Design the upper cover of a drone's body. It keeps rain off the electronics and lifts straight up for service. Datum: body centre, on the top face of the lower plate; x forward.

- Four arms, 34 mm thick, leave at 45° with their axes at z 25. Each grows to 42 mm from radius 190 outward.
- Four M4 screws enter from the sides at x ±96, z 7, through bushes 6 mm thick.
- A lower shell rises inside the cover to z 15, about 187 × 149 mm from centre to edge.
- Front: a 28 mm wide tongue up to z 15, with a housing from x 191 on. Rear: a 28 mm wide tongue up to z 63.5.
- Two aerial elbows, 10 mm thick, at the rear: y ±42, z 7
- Inside: a plate 368 × 292 mm at z 50, with screw heads to z 54
- -10 to 45 °C, sun and drizzle; 30 a year, no mould tooling for injection

Thirty large, thin covers a year suit vacuum forming over one simple mould. ASA stands sunlight. The finished wall is drawn 1.5 mm thick. The cover has about 1.8 times the area of its outline, so a 3 mm sheet thins to 1.7 mm on average; a 1.5 mm sheet would leave only 0.8 mm. The walls lean 2° so that the part leaves the mould.

The skirt measures 380 × 304 mm, just inside the thick part of the arms and the front housing. Above the plate the roof closes in sloping facets, which are stiffer than one flat sheet. The cover is 104 mm high.

Apart from the screws, everything that crosses the skirt gets a slot open at the bottom, so the cover lifts off with arms, mast and aerials in place. The arm slots are 36 mm wide with round tops, 1 mm clear of the arm. The tongues get 29 mm and the aerials 13 mm.

The screw holes are 7 mm round 6 mm bushes. ASA grows about 0.07 mm per metre and kelvin more than aluminium. Over 96 mm and 30 K that is 0.2 mm, and the holes leave 0.5 mm.

CAD program (build123d, mm):

```python
"""Canopy. z counts from the ground: the top face of the lower plate, the brief's z 0, lies at z 605 here."""

from math import copysign, radians, tan
from build123d import *

ARM_Z = 630
ARM_ANGLES = (-45, 45, 135, 225)  # front right, front left, rear left, rear right
CORNERS = ((1, -1), (1, 1), (-1, 1), (-1, -1))
SHELL_X, SHELL_Y, SHELL_WALL, SHELL_CORNER, DRAFT = 190, 152, 1.5, 15, tan(radians(2))
SHELL_PLAN = ((SHELL_X, 50), (172, 94), (114, SHELL_Y), (62, SHELL_Y), (34, 144))
SKIRT_Z = 604
RIM_Z = 620
CANOPY_ROWS = ((SKIRT_Z, 0), (660, (660 - SKIRT_Z) * DRAFT), (666, 3.5), (672, 8), (677, 15), (692, 52), (708, 100))
SHELL_SCREW_X, SHELL_SCREW_Z, SHELL_HOLE = 96, 612, 7
ARM_NOTCH = 36
END_NOTCH = 29
WHIP_NOTCH = 13
UPPER_T = 1.5
DECK_H = 50
DECK_Z = ARM_Z - DECK_H / 2
ROOF_Z = DECK_Z + DECK_H + UPPER_T
COLLAR_R = 190
TONGUE_H = 12
WHIP_Y = 42
WHIP_Z = SHELL_SCREW_Z
STAND = (Align.CENTER, Align.CENTER, Align.MIN)
ARMS = [Rot(0, 0, a) * Pos(0, 0, ARM_Z) for a in ARM_ANGLES]


def rod(point, way, d, length, mode=Mode.ADD):
    add(Solid.make_cylinder(d / 2, length, Plane(origin=point, z_dir=way)), mode=mode)


def drill(point, way, d, depth):
    rod(point, way, d, depth, Mode.SUBTRACT)


def shell_plan(inset, z=0, wall=0):
    quarter = [(x * (1 - inset / SHELL_X), y * (1 - inset / SHELL_Y)) for x, y in SHELL_PLAN]
    half = quarter + [(-x, y) for x, y in reversed(quarter)]
    with BuildSketch(Plane.XY.offset(z)) as sketch:
        Polygon(*half, *[(-x, -y) for x, y in half], align=None)
        fillet(sketch.vertices(), SHELL_CORNER * (1 - inset / SHELL_Y))
        if wall:
            offset(amount=-wall)
    return sketch.sketch


def shell_skin(rows, wall=0):
    """The solid inside the rows; with a wall, the room that this leaves."""
    line = [*(Vector(inset, z) for z, inset in rows), Vector(SHELL_Y, rows[-1][0])]
    side = copysign(1, rows[-1][0] - rows[0][0])
    inward = [Vector((b - a).Y, -(b - a).X).normalized() * side for a, b in zip(line, line[1:])]
    moved = [line[0] + Vector(wall, 0), *(p + (a + b) * (wall / (1 + a.dot(b))) for p, a, b in zip(line[1:], inward, inward[1:]))]
    with BuildPart() as part:
        loft([shell_plan(p.X, q.Y, q.X - p.X) for p, q in zip(line, moved)], ruled=True, clean=False)
    return part.part


def arm_holes():
    for arm in ARMS:
        rod((arm * Pos(COLLAR_R + 5, 0, 0)).position, (arm * Pos(-1, 0, 0)).position - arm.position, ARM_NOTCH, 20, Mode.SUBTRACT)


def shell_screw_holes():
    for sx, sy in CORNERS:
        drill((sx * SHELL_SCREW_X, sy * SHELL_Y, SHELL_SCREW_Z), (0, -sy, 0), SHELL_HOLE, 8)


def canopy_notches():
    """Slots that open downward, so that the canopy lifts off: heading, place across it, width and top."""
    return [*((a, 0, ARM_NOTCH, ARM_Z) for a in ARM_ANGLES), (0, 0, END_NOTCH, RIM_Z + 0.5), (180, 0, END_NOTCH, ROOF_Z + TONGUE_H + 0.5),
            *((180, s * WHIP_Y, WHIP_NOTCH, WHIP_Z + WHIP_NOTCH / 2) for s in (-1, 1))]


with BuildPart() as part:
    add(shell_skin(CANOPY_ROWS), clean=False)
    add(shell_skin(CANOPY_ROWS, SHELL_WALL), mode=Mode.SUBTRACT, clean=False)
    arm_holes()
    shell_screw_holes()
    for heading, across, width, top in canopy_notches():
        with Locations(Rot(0, 0, heading) * Pos(SHELL_X - 4, across, SKIRT_Z)):
            Box(20, width, top - SKIRT_Z, align=STAND, mode=Mode.SUBTRACT)

result = part.part
```
